- Job: cross wall of a driverless pallet truck's chassis. It joins the two legs and props the deck that carries the steered drive.
- Datum: truck's centre line, floor, and the drive's steering axis (distances to the rear).
- Legs: inner faces 195 mm each side, from 18 to 78 mm above the floor.
- Deck: underside 337.5 mm up, ending 165 mm behind the axis.
- The drive swings within a radius of 128 mm.
- The lifting carriage has side plates 225 mm off the centre line, moving down to the legs' tops, and a back plate whose front face is 200 mm behind the axis.
- An M12 x 1 switch, 60 mm long, must face that plate 3 mm off, 100 mm left and 50 mm up.
- Load: up to 4.8 kN upward from the drive wheel.
- 150 a year, indoors.

The wall has to fit between a swinging drive and a moving carriage, so it is one flat plate, 20 mm of S355, laser-cut and welded in. It stands from 137 to 157 mm behind the steering axis: 9 mm clear of the drive's swing, and placed so that the 60 mm switch ends flush with its front face.

Between the legs it is 390 mm wide. Above them it steps out to 436, so its shoulders rest on the legs, with 7 mm left to the carriage's side plates. It ends at the deck's underside and starts 30 mm above the floor, 12 higher than the legs.

If it took the whole 4.8 kN, each leg joint of 48 x 20 mm would see 2.5 MPa. Strength decides nothing; the thickness serves stiffness and the switch's thread. That 12 mm hole is drilled and tapped in a jig.

The model, in CadQuery:

```python
"""Bulkhead, drawn lying flat: x = 0 is the truck's centre line, with x to the right as seen from the drive; y is the height above the floor;
z = 0 is the rear face, 157 behind the steering axis, and z runs toward the drive."""

import cadquery as cq

FORK_X = 250
LEG_W = 110
LEG_H = 60
LEG_Z = 18
LEG_TOP = LEG_Z + LEG_H
DECK_Z = 337.5
DECK_HALF = 218
BULKHEAD_T = 20
LOW_SWITCH = (-100, 50)


def flipped(points):
    """The same corners on the other side of x = 0, in reverse order."""
    return [(-x, y) for x, y in reversed(points)]


def make_bulkhead():
    inside = FORK_X - LEG_W / 2
    right = [(inside, LEG_Z + 12), (inside, LEG_TOP), (DECK_HALF, LEG_TOP), (DECK_HALF, DECK_Z)]
    return (
        cq.Workplane("XY")
        .polyline(right + flipped(right))
        .close()
        .moveTo(*LOW_SWITCH)
        .circle(12 / 2)
        .extrude(BULKHEAD_T)
    )


result = make_bulkhead()
```
